- Upright behind a trainer's screen. It joins the tilt hinge below to the screen's housing and to an emergency stop above.
- Datum: the hinge axis and the middle of the screen; sizes across, then up.
- Hinge: a flat steel web 16.4 up, 94 wide and 31 deep.
- Housing: a flat steel back with M6 studs at (±12, 61) and (0, 126). Everything that tilts weighs an estimated 1.7 kg.
- Stop button's bracket: held by the upper stud, and by a 4 mm pin at (0, 108) that keeps it from turning.
- Loads: a 100 N sideways slap on the stop, 199 up, and 4.8 N m of hinge friction when the screen is tilted.
- One per trainer, 800 a year.

The housing's back and the hinge's web are both flat, so a flat plate between them is enough. It is laser-cut from 4.76 mm S355 and welded to the web on edge.

Thickness is set by tilting, which bends the plate the weak way. 4.8 N m on 44 x 4.76 mm is 29 MPa at the weld. The slap on the stop acts along the plate's width, where it is stiff: 100 N x 183 mm gives 12 MPa, and a little twist because the button stands behind the plate.

The plate ends 138 mm up, 12 beyond the top stud, with its corners rounded by 12 mm. Three 6.6 mm holes take the studs. Two low and one high form a triangle, so the screen can't rock.

The 4 mm hole lies 18 mm below the upper stud and takes the pin as a press fit. One stud and one pin then hold the stop's bracket square.

The model, in CadQuery:

```python
"""Console stem."""

import cadquery as cq

PLATE = 4.76
CLEAR = {3: 3.4, 4: 4.5, 5: 5.5, 6: 6.6, 8: 9}
YOKE_T = 3.42
YOKE_WEB = 13
STEM_W, STEM_TOP, STUDS = 44, 138, ((-12, 61), (12, 61), (0, 126))
BRACKET_PIN = (0, 108)

foot = YOKE_WEB + YOKE_T
stem = (
    cq.Workplane("XY", origin=(0, foot, 0))
    .rect(STEM_W, 2 * (STEM_TOP - foot))
    .extrude(PLATE)
    .intersect(
        cq.Workplane("XY").box(
            STEM_W, STEM_TOP - foot, PLATE, centered=(True, False, False)
        ).translate((0, foot, 0))
    )
    .edges("|Z and >Y")
    .fillet(12)
)
holes = (
    cq.Workplane("XY")
    .pushPoints(STUDS)
    .circle(CLEAR[6] / 2)
    .extrude(PLATE)
    .union(cq.Workplane("XY").pushPoints([BRACKET_PIN]).circle(4 / 2).extrude(PLATE))
)

result = stem.cut(holes)
```
